An 80 litre hydraulic tank, built into a moulding machine's frame, needs its front wall. The wall stands between steel side plates, 10 mm thick and 590 mm apart, and between a floor and a lid 300 mm apart, and supports the lid's front edge; a suction tube of 70 mm outside diameter passes through it on the centre line, 65 mm above the floor, and has to be joined to it oil-tight. Warm mineral oil stands 230 mm deep behind it, steel cable saddles sit on its dry face, and the yearly need is 300.

This wall has to be tight more than strong. The oil presses with only 0.002 N/mm² at the floor. Even if that acted over the full height, a strip of the wall would see 0.002 x 300²/8 / (10²/6), about 1.4 N/mm².

I still make it of 10 mm S235, the same as the plates around it. Equal thicknesses heat evenly at the seams, and the lid gets a firm edge to rest on.

- **Flat blank, 590 x 300 mm.** It fills the space between its four neighbours, so it needs no folds, and all its seams are straight.
- **Hole of 71 mm.** A tube of exactly 70 mm would slide into 70.2 mm with 0.1 mm a side. That is too tight: precision steel tube of this size may measure up to 70.3 mm, 0.1 mm more than such a hole. At 71 mm the gap is 0.35 to 0.65 mm a side, which a weld still closes easily.
- **29.5 mm of plate under the hole** keeps the ring weld apart from the floor seam.

A laser cuts outline and hole in one go. The edges are broken by hand, and the outside is painted after the tank is welded.

CAD program (FreeCAD, mm):

```python
"""Tank front."""

import FreeCAD as App
import Part
from FreeCAD import Vector

BACK = Vector(0, 1, 0)
DEBURR = 0.3  # the edges of plates, panels and castings that are too large to tumble are broken by this much


def deburr(piece, t, edge):
    """Breaks the cut edges of a sheet of that thickness on both its faces, round holes apart."""
    sharp = [e for e in piece.Edges if not e.isClosed() and abs(e.Length - t) > 0.01]
    return piece.makeChamfer(edge, sharp)


FRAME_X = 305
FRAME_Z = 120
SIDE_T = 10
INSIDE_X = FRAME_X - SIDE_T
TANK_TOP = 440
TANK_T = 10
SUCTION_Z = 195
TANK_H = TANK_TOP - FRAME_Z - 2 * TANK_T
SUCTION_D = 70  # the tube may measure up to 70.3, so its hole is 1 wider

wall = Part.makeBox(2 * INSIDE_X, TANK_T, TANK_H, Vector(-INSIDE_X, 0, 0))
hole = Part.makeCylinder((SUCTION_D + 1) / 2, TANK_T, Vector(0, 0, SUCTION_Z - FRAME_Z - TANK_T), BACK)
wall = wall.cut(hole)

result = deburr(wall, TANK_T, DEBURR)
Part.show(result)
```
